Halfway up a stacker's outer mast, a flat tie plate 25 mm thick and 53 mm deep joins the two uprights, and it is too limp against the mast racking sideways; this part stiffens it from below. Taking the tie's front edge as datum, the moving inner mast passes 5 mm in front, and the lift cylinders stand at both ends with 681 mm between them. An 8 mm hose lug comes up against the new part from behind, 25 mm back from the datum, and wants at least 60 mm of upright weld. A 1,500 kg load shifted 60 mm off centre racks the mast with 0.88 kN m. 200 a year.

Racking bends the tie up and down, where it is only 25 mm thick. Depth is the cheap cure, so I stand a strip on edge beneath it and weld it along the tie.

At 65 x 15 mm the strip alone is five times as stiff as the tie: 15 x 65³/12 against 53 x 25³/12. If it took the whole 0.88 kN m by itself, it would see 83 MPa. The 65 mm also gives the hose lug its weld.

It is 650 mm long, which leaves about 15 mm to each cylinder. Its front face lies 10 mm behind the tie's edge, so the inner mast passes it with 15 mm to spare and there is a ledge for the weld.

It is S355 like any mast steel it joins, laser cut, with no holes.

The part in CadQuery (millimetres):

```python
"""Tie web, drawn lying flat: x runs along the tie from its middle, y runs up to the tie's underside at y = 65,
and z runs back from the web's front face, which lies 10 behind the tie's front edge."""

import cadquery as cq

LUG_T = 15
CHANNEL_W = 52
OUTER_X = 377
TIE_WEB_H = 65

width = 2 * (OUTER_X - CHANNEL_W)
height = TIE_WEB_H
t = LUG_T

result = cq.Workplane("XY").box(width, height, t, centered=(True, False, False))
```
